This is the inner half of a water swivel. A cannon has two, so 2,000 a year. Depths count from the face of the cast bend that it is screwed to.

The bend has a 70 mm socket, 9.5 deep, and six M5 threads on a 91 circle. A 6 mm housing ring, bore 70, is clamped between bend and spigot. The mating sleeve starts at depth 13: bore 76.3 down to 40, then 72 from 41.6 to 52. It has ball grooves at 22 and 34, of radius 4.12 centred on a 76.02 circle, for 8 mm balls on a 76.2 circle. A fixed pilot ends at 50.5. On one joint a loose stop ring, bore 104.4, turns on the spigot between 7 and 13.

Water at 1.0 MPa flows through a 60 mm bore. It parts the joint with 4.1 kN, and recoil adds 1.1 kN and 218 N m. Water must stay out of the balls, and dirt out of the mouth.

Balls need hard races and water needs a steel that doesn't rust, so the part is 420 stainless, turned from hollow bar, with the races hardened. Races and main seal groove are cut in one chucking to keep them concentric.

The inner grooves are centred on 76.38 mm, wider than the outer ones. The balls therefore bear at about 41° and take thrust both ways. Under a groove 4.1 mm of wall remains, where moment and thrust together cause about 24 MPa.

The nose carries a groove of 67 mm root, 5.4 wide, for a 3 mm O-ring and a backup ring. Smaller grooves seal the pilot and keep dirt out at the mouth.

The flange is 104 mm across, so the stop ring can turn on it, and 6 mm thick. Its screws are countersunk, because the sleeve's mouth is only 1 mm away. The nose ends at 50, 0.5 mm short of the fixed pilot.

CAD program (CadQuery, mm):

```python
"""Spigot. z = 0 is the bend's face: depths into the sleeve are negative z, and the pilot rises into the bend on positive z."""

import math
import cadquery as cq

WATERWAY = 60
LEAD_IN = 0.5
RING_T = 6  # the drive housing's ring, clamped under the spigot
SHOULDER = -12
BODY_END = -39.5
NOSE_END = -50
PILOT_D, PILOT_L, PILOT_PLAY = 70, 9, 0.06
SPIGOT_FLANGE_D, SPIGOT_CIRCLE, SWIVEL_SCREWS, SWIVEL_SCREW = 104, 91, 6, 5
RACE_BORE, SEAL_BORE, RACE_PLAY, SEAL_PLAY = 76.3, 72, 0.3, 0.24
BALL_CIRCLE = 76.2
RACE_R = 4.12
RACE_OFFSET = 0.18  # between the grooves' centres: the balls bear at 41 degrees, inside the grooves' edges, with 0.06 of radial play
INNER_RACE = BALL_CIRCLE + RACE_OFFSET
RACES = ((-22, 120), (-34, 60))  # each row's height, and the angle of the hole in the sleeve through which its balls go in (not used here)
PILOT_GROOVE, DUST_GROOVE, SEAL_GROOVE = (66, 2.8, 6.2), (72.9, -16.8, -14.2), (67, -48, -42.6)  # root, from, to
SPIGOT_OUTLINE = [  # (diameter, z, chamfer): up the outside, then down the bore
    (SEAL_BORE - SEAL_PLAY, NOSE_END, LEAD_IN), (SEAL_BORE - SEAL_PLAY, BODY_END), (RACE_BORE - RACE_PLAY, BODY_END, LEAD_IN),
    (RACE_BORE - RACE_PLAY, SHOULDER), (SPIGOT_FLANGE_D, SHOULDER, 0.3), (SPIGOT_FLANGE_D, -RING_T, 0.3),
    (PILOT_D - PILOT_PLAY, -RING_T), (PILOT_D - PILOT_PLAY, PILOT_L, 0.8), (WATERWAY, PILOT_L), (WATERWAY, NOSE_END)]
CLEARANCE = {3: 3.4, 4: 4.5, 5: 5.5}


def chamfered(corners):
    """The (diameter, z) corners of an outline, with each chamfer worked in."""
    points = []
    for k, (d, z, *size) in enumerate(corners):
        if not size:
            points.append((d, z))
            continue
        for other in (corners[k - 1], corners[(k + 1) % len(corners)]):
            share = size[0] / math.hypot((other[0] - d) / 2, other[1] - z)
            points.append((d + (other[0] - d) * share, z + (other[1] - z) * share))
    return points


def turned(corners):
    """A round piece, from half its section in the XZ plane."""
    points = [(d / 2, z) for d, z in chamfered(corners)]
    return cq.Workplane("XZ").polyline(points).close().revolve(360, (0, 0, 0), (0, 1, 0))


def band(d1, d2, z1, z2):
    """A plain ring or groove."""
    return turned([(d1, z1), (d2, z1), (d2, z2), (d1, z2)])


def race(circle, z):
    return cq.Workplane("XZ").moveTo(circle / 2, z).circle(RACE_R).revolve(360, (0, 0, 0), (0, 1, 0))


spigot = turned(SPIGOT_OUTLINE)
for groove in (PILOT_GROOVE, DUST_GROOVE, SEAL_GROOVE):
    spigot = spigot.cut(band(RACE_BORE, *groove))
for z, _ in RACES:
    spigot = spigot.cut(race(INNER_RACE, z))

shoulder = cq.Workplane(cq.Plane(origin=(0, 0, SHOULDER), xDir=(1, 0, 0), normal=(0, 0, -1)))
spigot = (
    spigot.copyWorkplane(shoulder)
    .polarArray(SPIGOT_CIRCLE / 2, 180 / SWIVEL_SCREWS, 360, SWIVEL_SCREWS)
    .cskHole(CLEARANCE[SWIVEL_SCREW], 2 * 1.12 * SWIVEL_SCREW, 90, depth=2 * RING_T)
)

result = spigot
```
